One end of a small plastic-capped drum needs a bearing that can be adjusted after the drum is in place.

- Datum: the drum cap's outer face, x = 0, with x pointing away from the drum.
- The cap has a conical hole, 2.7 mm wide at x 0, that narrows inward at 20° to the axis and is 1.3 mm deep. Behind it the cap is hollow.
- A zinc post stands from x 0.9 to 4.9, with an M4 thread on the drum's axis. The post is forked above the thread and is squeezed shut after adjustment.
- A driver reaches the part from the post's far side.
- Wanted: about 0.06 mm of end play and 0.02 mm of side play.
- Load: about 0.9 N, at one turn in 16 s, oiled.
- Make 100,000 a year.

The bearing must be set to hundredths of a millimetre and then stay put. A cone on the end of a screw does this: moving it in takes up end play and side play together, in the ratio tan 20° = 0.36.

The thread is M4 and 5.1 mm long, so it fills the post and stands out at both sides. The squeezed fork locks it, and the screw needs no head. A slot 0.6 mm wide and 1 mm deep in the outer end takes the driver.

The cone is 2.9 mm across at its foot and 1.5 mm long, with its side at 20° like the hole. Its foot stays about 0.3 mm outside the cap, so there is room to screw it further in.

At this volume it is cold headed from C10C steel, with the cone extruded in the header and the thread rolled. Nickel plating gives the cone a clean running face.

CAD program (CadQuery, mm):

```python
"""Pivot screw. Its own z = 0 is the foot of its cone."""

from math import radians, tan
import cadquery as cq

PIVOT_M = 4
PIVOT_L = 5.1
CONE_D = 2.9
CONE_L = 1.5
CONE_ANGLE = 20

PIVOT_SLOT = (0.6, 1)  # width and depth

r = PIVOT_M / 2
tip_r = CONE_D / 2 - CONE_L * tan(radians(CONE_ANGLE))

screw = (
    cq.Workplane("XZ")
    .polyline(
        [
            (0, -CONE_L),
            (tip_r, -CONE_L),
            (CONE_D / 2, 0),
            (r - 0.4, 0),
            (r, 0.4),
            (r, PIVOT_L - 0.4),
            (r - 0.4, PIVOT_L),
            (0, PIVOT_L),
        ]
    )
    .close()
    .revolve(360, (0, 0, 0), (0, 1, 0))
)

slot = (
    cq.Workplane("XY", origin=(0, 0, PIVOT_L - PIVOT_SLOT[1]))
    .rect(2 * PIVOT_M, PIVOT_SLOT[0])
    .extrude(PIVOT_SLOT[1])
)

result = screw.cut(slot)
```
